- A pull-out pin that locks the folding leg of an exercise machine; each machine has two, and they must be interchangeable.
- Datum: the outer face of the joint, where the handle stops.
- Place one: through two 3 mm steel cheeks, 57.2 mm over their outer faces, with 8.3 mm holes, and a bush of 8.2 mm bore that nearly fills the gap between them.
- Place two: through two tubes, 60 mm over all, with holes of 8.3 and 8.5 mm.
- Worst load: 7.2 kN across the pin at place one, half at each cheek.
- It must not shake out, yet one hand must pull it free with about 15 N.
- A plastic handle will be moulded round its outer end, and must neither pull off nor loosen.
- Pushed in by feel, thousands of times.
- 60,000 a year.

An 8 mm shank fits both places with a little play. In double shear it carries 7,200 / (2 × 50.3) = 72 MPa, so plain cold-heading steel will do. Cold heading forms the pin without wasting bar, and zinc plating protects it.

The shank reaches 68 mm past the joint's face and ends in a chamfer that finds the holes.

A bought spring ball keeps it in. The ball's blind seat is 4 mm wide and 5 mm deep, and its centre is 62.5 mm from the face. The seat's edge is therefore at 60.5 mm, just beyond the wider joint, and never weakens the loaded length. A step at the bottom sets the plunger's depth, so that the ball stands 1 mm proud.

At the other end 24 mm of the pin is buried in the handle. An 11 mm collar there gives the plastic something to grip when the pin is pulled. But on a round collar only friction would keep a twisted handle from turning on the pin and working loose. The collar therefore has two opposite flats, 9 mm across and so 1 mm deep each. They are formed in the heading, and the plastic fills them.

CAD program (FreeCAD, mm):

```python
"""Lock pin."""

import FreeCAD as App
import Part
from FreeCAD import Vector

PIN_D = 8
PIN_L = 68
PIN_BURIED = 24
COLLAR_FLATS = 9  # across; they keep the handle from turning
BALL_AT = 62.5
PLUNGER_D = 4
PLUNGER_L = 5


def turned(profile):
    """A solid about z from corners (r, z)."""
    corners = [Vector(r, 0, z) for r, z in profile]
    face = Part.Face(Part.makePolygon(corners + corners[:1]))
    return face.revolve(Vector(0, 0, 0), Vector(0, 0, 1), 360)


PIN_PROFILE = [(0, PIN_BURIED), (5.5, PIN_BURIED - 2), (5.5, PIN_BURIED - 4), (PIN_D / 2, PIN_BURIED - 5), (PIN_D / 2, 1.5 - PIN_L), (PIN_D / 2 - 1, -PIN_L), (0, -PIN_L)]
PLUNGER_SEAT = [(0, 0), (PLUNGER_D / 2, 0), (PLUNGER_D / 2, -PLUNGER_L), (1.8, -PLUNGER_L), (1.8, -PLUNGER_L - 0.5), (0, -PLUNGER_L - 1.6)]  # the plunger stops on the step

seat = turned(PLUNGER_SEAT)
seat.rotate(Vector(0, 0, 0), Vector(0, 1, 0), 90)
seat.translate(Vector(PIN_D / 2, 0, -BALL_AT))
flats = Part.makeBox(2 * PIN_D, COLLAR_FLATS, 3 * PIN_L, Vector(-PIN_D, -COLLAR_FLATS / 2, -1.5 * PIN_L))  # wider than the shank, so it trims only the collar
pin = turned(PIN_PROFILE).common(flats).cut(seat).removeSplitter()

result = pin
Part.show(result)
```
